The hood over a saw blade is made in two halves that meet on the blade's middle plane. This is the left half; 600 a year. Positions are (towards the operator, up) in mm from the hood's pivot.

- Pivot: a 10.3 mm eye in a 2.5 mm knife on the middle plane. For taking the hood off, a 6.3 mm slot leads from the eye 12 mm towards the operator and then up out of the knife. An M6 bolt squeezes both halves on the knife, and friction holds the angle.
- The blade's crown is at (160, -38); keep 25 mm above it.
- Two 4.2 mm tapping screws at (305, 4) and (213, 82) go through into the other half.
- A nose piece fits over the outside, 25 mm from the middle plane, on M8 at (317, 40) and M6 at (377, 124).
- A 63.5 mm hose cuff, 26 mm long, starts 44 mm up an axis through (127, 53) that leans back 15°.
- Chips need 25 mm of free width on this side.
- The operator must see the cut; splinters hit the inside.

Sight and splinters call for clear polycarbonate. A shell with bosses and half a hose port is one shot in a mould, which 600 a year can carry. Split on the blade's plane, the half leaves the mould straight sideways.

The wall is about 3 mm thick. Sides have 1.5° of draft and bosses 0.6°, and the lower edge rises 1.6 mm to the seam so that the mould shuts on a slope. That edge stays 27 mm above the crown.

The body is 25 mm deep where the nose piece fits. A blister adds 6 mm over the blade, which gives chips 28 mm of free width.

At the pivot a 15 mm boss reaches to the knife's face, and a 10 mm spigot on it stands 1.1 mm into the eye, so the hood cannot slip off while the bolt is tight. The heel is cut back 0.3 mm clear of the knife, so only the boss rubs. Other bosses keep the screws from crushing the shell. The half port ends in a 31.75 mm radius for the cuff.

CAD program (CadQuery, mm):

```python
"""Left half of the hood.

x runs towards the operator and z up; y = 0 is the seam, and this half lies at -y.
The hood's pivot is at x = -185, z = 52.
"""

import math
import cadquery as cq

HOSE_BORE = 63.5
KNIFE_T = 2.5
GUARD_PIVOT, GUARD_HALF, GUARD_T, GUARD_SCREWS = (-185, 52), 25, 3, [(132, 92), (192, 176)]
GUARD_PORT = (-58, 105)
GUARD_PORT_LEAN = 15
GUARD_TIES = [(120, 56), (28, 134)]
DRAFT = 1.2


def outline(corners):
    """A closed outline from corners (x, z), or (x, z, radius) where they are rounded."""
    points, turns = [cq.Vector(*c[:2]) for c in corners], []
    for k, corner in enumerate(corners):
        here = points[k]
        if len(corner) == 2:
            turns.append([here])
            continue
        back, ahead = (points[k - 1] - here).normalized(), (points[(k + 1) % len(points)] - here).normalized()
        half = math.acos(back.dot(ahead)) / 2
        reach, rise = corner[2] / math.tan(half), corner[2] / math.sin(half) - corner[2]
        turns.append([here + back * reach, here + (back + ahead).normalized() * rise, here + ahead * reach])
    sketch = cq.Workplane("XZ").moveTo(turns[0][-1].x, turns[0][-1].y)
    for turn in [*turns[1:], turns[0]]:
        sketch = sketch.lineTo(turn[0].x, turn[0].y)
        if len(turn) == 3:
            sketch = sketch.threePointArc((turn[1].x, turn[1].y), (turn[2].x, turn[2].y))
    return sketch.close()


def slab(corners, depth, edge):
    """A drafted solid from the seam to the depth, where edge rounds it."""
    return outline(corners).extrude(depth, taper=1.5).faces("<Y").edges().fillet(edge)


def boss(at, d, start, end, root=1, draft=0.6):
    """A drafted boss with a fillet at its root."""
    a = math.radians(draft)
    u, v = d / 2 - root * math.tan(a) + root / math.cos(a), start + root  # centre of the fillet
    middle = math.radians(225) + a / 2
    return (
        cq.Workplane("XY", origin=(at[0], 0, at[1]))
        .moveTo(0, start)
        .lineTo(u, start)
        .threePointArc(
            (u + root * math.cos(middle), v + root * math.sin(middle)),
            (u - root * math.cos(a), v - root * math.sin(a)),
        )
        .lineTo(d / 2 - (end - start) * math.tan(a), end)
        .lineTo(0, end)
        .close()
        .revolve(360, (0, 0, 0), (0, 1, 0))
    )


GUARD_SPIGOT = 10
GUARD_OUTLINE = [(-205, 31, 5.5), (-205, 68, 6), (-135, 82, 30), (-96, 128, 10), (-8, 138, 20), (75, 158, 80), (196.5, 198.3), (203.5, 198.3, 4), (214, 186, 6), (118, 31, 5.5)]
GUARD_ROOM = [(-202, 30, 3), (-202, 65.5, 3), (-133, 79, 33), (-94, 125, 7), (-7, 135, 23), (76, 155, 83), (201, 196.5, 5), (210, 186, 3), (113.5, 30, 3)]
GUARD_BLISTERS = [[(-131, 32, 6), (-110, 100, 40), (10, 128, 90), (112, 88, 45), (112, 32, 6)], [(-129, 29, 3), (-107.5, 97, 37), (10, 125, 87), (109, 86, 42), (109, 29, 3)]]  # outside and inside
GUARD_GATE, BLISTER_H = (0, 41), 6
SILL_RISE = 1.6  # of the lower edge towards the seam, so that cavity and core shut at over 3 degrees


def port(wall):
    """The hose port's outer form, or with wall the room inside it."""
    r, depth = HOSE_BORE / 2 - wall, GUARD_HALF - wall
    lean = math.radians(GUARD_PORT_LEAN)
    plane = cq.Plane(
        origin=(GUARD_PORT[0], 0, GUARD_PORT[1]),
        xDir=(-math.cos(lean), 0, -math.sin(lean)),
        normal=(0, 1, 0),
    )
    return (
        cq.Workplane(plane)
        .polyline([(0, 0), (depth - 2, 0), (r, 36), (r, 72 + 10 * wall), (0, 72 + 14 * wall)])
        .close()
        .revolve(180, (0, 0, 0), (0, 1, 0))
    )


# the blister gives room to the tilted blade's chips
blister = slab(GUARD_BLISTERS[0], GUARD_HALF + BLISTER_H, 4.5)
below = cq.Workplane("XY").rect(440, 100).extrude(GUARD_GATE[1])
body = slab(GUARD_OUTLINE, GUARD_HALF, 4.5).union(blister).cut(below)


def at_blister_root(edge):
    middle = cq.Vertex.makeVertex(*edge.positionAt(0.5).toTuple())
    return abs(edge.Center().y + GUARD_HALF) < 0.01 and blister.val().distance(middle) < 0.01


body = body.edges().filter(at_blister_root).fillet(1)
body = body.union(port(0))

# the draft of the lower edge, which the core forms as far as the side wall
wall, z = -(GUARD_HALF - GUARD_T + BLISTER_H), GUARD_GATE[1]
sill = (
    cq.Workplane("YZ", origin=(-230, 0, 0))
    .polyline([(0, z + SILL_RISE), (wall, z), (wall, 10), (0, 10)])
    .close()
    .extrude(380)
)
room = slab(GUARD_ROOM, GUARD_HALF - GUARD_T, 4.5 - GUARD_T).union(
    slab(GUARD_BLISTERS[1], GUARD_HALF - GUARD_T + BLISTER_H, 4.5 - GUARD_T)
)
body = body.cut(sill).cut(room).cut(port(GUARD_T))

# place, bore and boss of each screw
guard_holes = [(GUARD_PIVOT, 6.6, 15), (GUARD_SCREWS[0], 8.8, 14), (GUARD_SCREWS[1], 6.8, 12), *((at, 4.9, 9.5) for at in GUARD_TIES)]
for at, bore, d in guard_holes:
    end = -KNIFE_T / 2 if at == GUARD_PIVOT else 0
    body = body.union(boss(at, d, -(GUARD_HALF - GUARD_T + 0.05), end))
    if at == GUARD_PIVOT:  # the bosses squeeze the knife, and their spigots stand in its eye
        spigot = (
            cq.Workplane("ZX", origin=(at[0], -KNIFE_T / 2, at[1]))
            .circle(GUARD_SPIGOT / 2)
            .extrude(KNIFE_T / 2 - 0.15, taper=DRAFT)
        )
        body = body.union(spigot)
    body = body.cut(
        cq.Workplane("XZ", origin=(at[0], 0, at[1])).circle(bore / 2).extrude(GUARD_HALF + 8, taper=0.6)
    )

knife_slot = cq.Workplane("XZ", origin=(-205, 0, 50.5)).rect(20, 41).extrude(KNIFE_T / 2 + 0.3, taper=3)
result = body.cut(knife_slot)
```
